- Lid over a motor controller on a multirotor's arm, IP56 with a bead of silicone under its rim.
- Datum: top of the flat tray that it closes, midway between the four screws; x toward the motor, z up.
- The tray is 48 mm wide under the lid. It ends at x = -56 mm, with 5 mm corners and a tab 24 mm wide that reaches 6 mm further, and runs on under the motor at the other end.
- Under it: a board 88 x 38 mm with a middle strip 102 x 26; three capacitors from x = -39 to -1, 24 mm across, up to 17.7 mm high; the motor's plug and its socket from x = 26 to 48 mm, 24 mm wide and 10 high, centred 10.6 mm up.
- Three leads, 5.5 mm thick and 7.5 mm apart, leave toward the motor 10.6 mm up. They are plugged in before the lid goes on. A rubber grommet round them stands on the tray from x = 52.5 to 56.5 mm, 27 mm wide at its foot and 15.1 mm high, to be squeezed 0.5 mm at the top and each side.
- Four M3 x 20 screws at (±51, ±19); their threads run from 2 to 8 mm below the tray's top.
- The motor's turning bell is 61 mm from the datum; keep below 45 mm for the blades.
- 960 a year.

A thin box with posts, slopes and a hooded outlet would waste most of a milled block. At 960 a year a permanent die makes sense, so it is A356 with 2.5 mm walls, parted at the rim. The sides have a little over 2° of draft.

The leads are already plugged in, so they can't be threaded through a hole. The end wall has a notch instead, 26 mm wide and open at the rim, that drops over a rubber grommet. A thicker hood backs the wall round it.

A flat roof would leave only 0.8 mm above the capacitors. A ridge over them raises that to nearly 8 mm at their middle, and the rest of the roof stays 21 mm above the tray.

The screw posts are cast in, then drilled and counterbored to a seat 12 mm up: 12 + 2 + 6 mm uses the whole 20 mm screw. The silicone runs along the rim and passes inside the four screw holes, where the posts' feet leave it 1.9 mm; outside them it would let in water that gets past the screw heads. A bead stiffens the rim. Five low ribs run along the roof.

The part in CadQuery (millimetres):

```python
"""Controller case. The origin lies 118 mm from the brief's datum toward the motor, and 29 mm below it."""

from math import sqrt
import cadquery as cq

CLEAR = {3: 3.4, 4: 4.5, 5: 5.5, 6: 6.6, 8: 8.5}
ESC_X, ESC_L, ESC_W, ESC_WALL, CASE_FILLET = -118, 112, 48, 2.5, 1.5
TRAY_Z = 27
TRAY_T = 2
ESC_Z, ESC_EAVE, ESC_TOP, ESC_RIDGE = TRAY_Z + TRAY_T, 44, 50, 57
SADDLE_X = (ESC_X - 51, ESC_X + 51)
ESC_SCREW_Y = 19
ESC_SCREWS, ESC_SEAT, ESC_COUNTERBORE = [(x, s * ESC_SCREW_Y) for x in SADDLE_X for s in (-1, 1)], 41, 6
CASE_RIBS = (-12, -6, 0, 6, 12)
CASE_BEAD = (0.8, 5)
CASE_BAND = (9, 15)
PHASE_NOTCH = (26, 43.6)
PHASE_SEAL_T = 4


def outline(z, x0, x1, w, r):
    """A rounded rectangle's wire at height z."""
    h, k = w / 2, r * (1 - sqrt(0.5))
    return (
        cq.Workplane("XY", origin=(0, 0, z))
        .moveTo(x0, r - h)
        .threePointArc((x0 + k, k - h), (x0 + r, -h))
        .lineTo(x1 - r, -h)
        .tangentArcPoint((r, r))
        .lineTo(x1, h - r)
        .tangentArcPoint((-r, r))
        .lineTo(x0 + r, h)
        .tangentArcPoint((-r, -r))
        .close()
        .val()
    )


def rounded_loft(*rows):
    """A ruled solid through rounded rectangles (z, x from, x to, width, radius)."""
    return cq.Workplane(obj=cq.Solid.makeLoft([outline(*row) for row in rows], True))


def level(body, *heights):
    return body.edges().filter(lambda e: any(abs(e.Center().z - z) < 0.01 for z in heights))


def controller_room():
    a, b, w, t = ESC_X - ESC_L / 2, ESC_X + ESC_L / 2, ESC_W, ESC_WALL
    room = rounded_loft(
        (ESC_Z, a + t, b - t, w - 2 * t, 3),
        (ESC_EAVE - 1, a + t + 0.6, b - t - 0.6, w - 2 * t - 1.2, 3),
        (ESC_TOP - t, a + 7, b - 7, w - 14, 3),
    )
    room = level(room, ESC_EAVE - 1, ESC_TOP - t).fillet(CASE_FILLET)
    room = room.union(rounded_loft((ESC_TOP - t - 1, a + 10, a + 63, 27, 3), (ESC_RIDGE - t, a + 17, a + 56, 21, 3)))
    room = level(room, ESC_RIDGE - t).fillet(CASE_FILLET)
    for x, y in ESC_SCREWS:  # the posts' feet leave 1.9 mm inside the screw holes, where the silicone runs
        foot = cq.Vector(x + (x - ESC_X) * 0.02, y * 1.05, ESC_Z)
        room = room.cut(cq.Workplane(obj=cq.Solid.makeCone(5, 5.8, ESC_TOP - ESC_Z, foot)))
    return room


def controller_casting():
    a, b, w = ESC_X - ESC_L / 2, ESC_X + ESC_L / 2, ESC_W
    case = rounded_loft((ESC_Z, a, b, w, 5), (ESC_EAVE, a + 0.6, b - 0.6, w - 1.2, 5), (ESC_TOP, a + 6, b - 6, w - 12, 5))
    case = case.union(rounded_loft((ESC_TOP - 1, a + 8, a + 66, 32, 4), (ESC_RIDGE, a + 16, a + 58, 26, 4)))
    rib = rounded_loft((ESC_TOP - 1, a + 69, b - 9, 3.4, 1.2), (ESC_TOP + 2, a + 71, b - 11, 2.6, 1.2))
    for y in CASE_RIBS:
        case = case.union(rib.translate((0, y, 0)))
    # where the ridge and the ribs meet the roof
    feet = cq.selectors.BoxSelector((a + 7, -17, ESC_TOP - 0.5), (b - 7, 17, ESC_TOP + 0.5), boundingbox=True)
    case = case.edges(feet).fillet(CASE_FILLET)
    flute = (
        cq.Workplane("XZ")
        .lineTo(0.05, 0)
        .tangentArcPoint((1.95, 1.95))
        .lineTo(2, 14)
        .lineTo(0, 14)
        .close()
        .revolve(360, (0, 0, 0), (0, 1, 0))
        .rotate((0, 0, 0), (0, 1, 0), -45)
    )
    for y, z in zip(CASE_RIBS, CASE_RIBS[1:]):  # the ribs run on up the ridge's slope
        case = case.cut(flute.translate((a + 64.6, (y + z) / 2, ESC_TOP + 1.9)))
    (proud, high), (near, far) = CASE_BEAD, CASE_BAND
    bead = rounded_loft(
        (ESC_Z, a - proud, b + proud, w + 2 * proud, 5 + proud),
        (ESC_Z + high, a - proud + 0.2, b + proud - 0.2, w + 2 * proud - 0.4, 5 + proud),
    )
    band = rounded_loft(
        (ESC_Z + 1, b - far, b - near, w + proud, 1),
        (ESC_EAVE + 0.3, b - far + 0.5, b - near - 0.5, w + proud - 1, 1),
        (ESC_TOP + proud, b - far + 0.8, b - near - 0.8, w - 12, 1),
    )
    # hood over the leads' notch
    hood = rounded_loft(
        (ESC_Z + 1, b - 8, b + 0.5, PHASE_NOTCH[0] + 6, 2),
        (PHASE_NOTCH[1] + 3.5, b - 8, b, PHASE_NOTCH[0] + 5, 2),
    )
    return case.union(bead).union(band).union(hood).cut(controller_room())


PHASE_SEAL_X = ESC_X + ESC_L / 2 - 3.5


def notch_room():
    """Open toward the tray, so that the case goes on over the motor's plugged-in leads."""
    half, top = PHASE_NOTCH[0] / 2, PHASE_NOTCH[1]
    return (
        cq.Workplane("YZ", origin=(PHASE_SEAL_X - 1, 0, 0))
        .polyline([(-half, ESC_Z), (half, ESC_Z), (half - 0.7, top), (0.7 - half, top)])
        .close()
        .extrude(PHASE_SEAL_T + 2)
        .faces(">Z")
        .edges("|X")
        .fillet(2)
    )


def make_controller_case():
    return (
        controller_casting()
        .cut(notch_room())
        .copyWorkplane(cq.Workplane("XY", origin=(0, 0, ESC_TOP)))
        .pushPoints(ESC_SCREWS)
        .cboreHole(CLEAR[3], ESC_COUNTERBORE, ESC_TOP - ESC_SEAT, ESC_TOP - ESC_Z)
    )


result = make_controller_case()
```
